The boom of a bed trainer slides along a fixed arm and carries the pedal head. Distances run back from the head's upright swivel axis.

- At 0: a steel sleeve, 54 mm outside, for the swivel. It brings 380 N down and 135 Nm, along the boom or twisting it.
- The arm is a 47.6 mm square tube inside the boom. Its end stands 35 to 305 mm back, with a roller 11 mm from it running on a spring-steel strip, 44 × 1.21 mm, bonded to the boom's ceiling. Allow about 1.8 mm per side for pads.
- A cap with the second roller, 13 mm outside the mouth, covers the boom's rear end and sticks out 28. With the boom in, the mast stands 501 back; keep 25 mm free for fingers.
- The cap needs two M5 screws on top and an M8 clamp screw that reaches the arm across a corner.
- A stop screw's boss, 9 mm spigot, at 365 on one side. Two M3 countersunk screws at 30 for a cable bar. Access from below to a cable plug beside the sleeve.
- 1,000 a year.

The arm sets the section: 57.15 mm square tube with a 3 mm wall leaves 1.76 mm per side. I take cold-drawn S355, which has no weld bead inside to catch the pads and a stronger wall under the roller.

The mouth lies 446 mm back. The cap then ends 27 mm from the mast, and at full reach the two rollers are still 143 mm apart. At the inner roller the tube carries 135 + 0.38 × 316 = 255 Nm, only about 24 MPa. The roller bends the ceiling itself much harder, at 160 MPa with the strip bonded on, and S355 bears that too.

It is sawn to length, and the front end is coped on the mill to the sleeve's 54 mm. The side walls run on to 9 mm short of the axis, so the weld wraps round the sleeve and takes the twist.

The rest is holes: 9 mm through a corner for the clamp screw, two M5 threads in the top, the boss's 9 mm hole, two countersinks, and a 30 mm hatch underneath, 44 mm back. The hatch leaves a bridge only 2 mm wide at the sleeve, which the weld would burn away, so I leave the weld out underneath for 10 mm each side of the middle, up to where the bridge is 6 mm wide. The two 23 mm runs that remain there carry 145 Nm / 54 mm = 2.7 kN, about 28 MPa at a 2.1 mm throat. The boom is powder coated after welding.

CAD program (FreeCAD, mm):

```python
"""Boom, drawn 10 mm out. x = 0 is the mast's axis and x = 535 the swivel axis, so a place x lies 535 - x back; z = 0 is the tube's axis, at height BOOM_Z."""

import FreeCAD as App
import Part
from FreeCAD import Vector

OUTER, OUTER_R = 57.15, 6  # square tube and its corners; the nearest stock
TUBE_WALL = 3
BOOM_Z = 960
BOOM_START = 89
SWIVEL_X = 535
REACH_STOP_X = 170
STOP_BOSS = (9, 14, 4)  # spigot, diameter, height
BAR_SCREWS = [(505, z) for z in (948.5, 958.5)]
STANDOFF_SINK = (3.4, 6.9)  # hole and countersink for a screw of the cable bar
HATCH = (491, 30)  # under the boom, for the 24 V lead's plug and grommet: place, diameter
CLAMP_Z = -12
COLLAR_SCREWS = [(y, -15) for y in (-9, 9)]  # in the top, opposite the cap's roller
SLEEVE_D = 53.975
X, Y, Z = Vector(1, 0, 0), Vector(0, 1, 0), Vector(0, 0, 1)


def square_bar(size, radius, start, end):
    bar = Part.makeBox(end - start, size, size, Vector(start, -size / 2, -size / 2))
    return bar.makeFillet(radius, [e for e in bar.Edges if e.BoundBox.XLength > 1])


def hole(origin, way, diameter, depth):
    return Part.makeCylinder(diameter / 2, depth, Vector(origin), way)


def countersink(origin, way, diameter):
    return Part.makeCone(diameter / 2, 0, diameter / 2, Vector(origin), way)


def square_tube(size, radius, start, end):
    outside = square_bar(size, radius, start, end)
    return outside.cut(square_bar(size - 2 * TUBE_WALL, radius - TUBE_WALL, start, end))


BOOM_END = SWIVEL_X - 9

part = square_tube(OUTER, OUTER_R, BOOM_START, BOOM_END)
part = part.cut(hole((SWIVEL_X, 0, -OUTER / 2), Z, SLEEVE_D, OUTER))
corner = Vector(0, 1, 1).normalize()
part = part.cut(hole(X * (BOOM_START - CLAMP_Z) + corner * 40, corner * -1, 9, 12))
part = part.cut(hole((REACH_STOP_X, OUTER / 2, 0), Y * -1, STOP_BOSS[0], TUBE_WALL))
part = part.cut(hole((HATCH[0], 0, -OUTER / 2), Z, HATCH[1], TUBE_WALL))  # 2 mm from the sleeve: no weld underneath for 10 mm each side of the middle
for y, z in COLLAR_SCREWS:
    part = part.cut(hole((BOOM_START - z, y, OUTER / 2), Z * -1, 5, TUBE_WALL))
for x, z in BAR_SCREWS:
    part = part.cut(hole((x, OUTER / 2, z - BOOM_Z), Y * -1, STANDOFF_SINK[0], TUBE_WALL))
    part = part.cut(countersink((x, OUTER / 2, z - BOOM_Z), Y * -1, STANDOFF_SINK[1]))

result = part.removeSplitter()
Part.show(result)
```
